In a petrol-electric drone, hoses and any leaks from the tank above have to pass the electrics bay without petrol ever reaching it, and this part makes that passage at each of five openings in the tank's floor. The bay lies between two phenolic laminate plates, 2.5 mm thick below and 2 mm above, with 60 mm between them; at four of the openings a valve 20 mm in diameter hangs into the passage from above, centred on it when the tank is new, and wanders up to 6 mm sideways as the plastic tank swells. Petrol may run down inside, live 58 V parts stand outside, and 750 are needed a year.

The passage has to be tight at both plates, clear the valve and not conduct. A plain tube does all three. I saw it from rolled phenolic laminate, the plates' own material, so it insulates, and an adhesive that suits the plates suits the tube.

The outside diameter is 35 mm and the wall 1 mm, which leaves a 33 mm bore. Around the 20 mm valve that is 6.5 mm on every side, just more than the 6 mm it can wander. A 30 mm tube with the same wall would leave only 4 mm, and the swollen tank would press the valve against it.

The length is 2.5 + 60 + 2 = 64.5 mm, flush with both outer faces. Each plate's full thickness is then bonding surface, and a leak drips out below the belly. The tube carries no load, so 1 mm of wall is enough. It needs two square cuts and no holes.

CAD program (CadQuery, mm):

```python
"""Fuel duct."""

import cadquery as cq

ARM_Z = 788
BODY_GAP = 60
BOTTOM_T = 2.5
TOP_T = 2
FLOOR_Z, ROOF_Z = ARM_Z - BODY_GAP / 2, ARM_Z + BODY_GAP / 2
BELLY_Z, TOP_Z = FLOOR_Z - BOTTOM_T, ROOF_Z + TOP_T
DUCT_D = 35
DUCT_WALL = 1


def tube(d, wall, length):
    """A tube along z."""
    return cq.Workplane("XY").circle(d / 2).circle(d / 2 - wall).extrude(length)


DUCT = (DUCT_D, DUCT_WALL, TOP_Z - BELLY_Z)

result = tube(*DUCT)
```
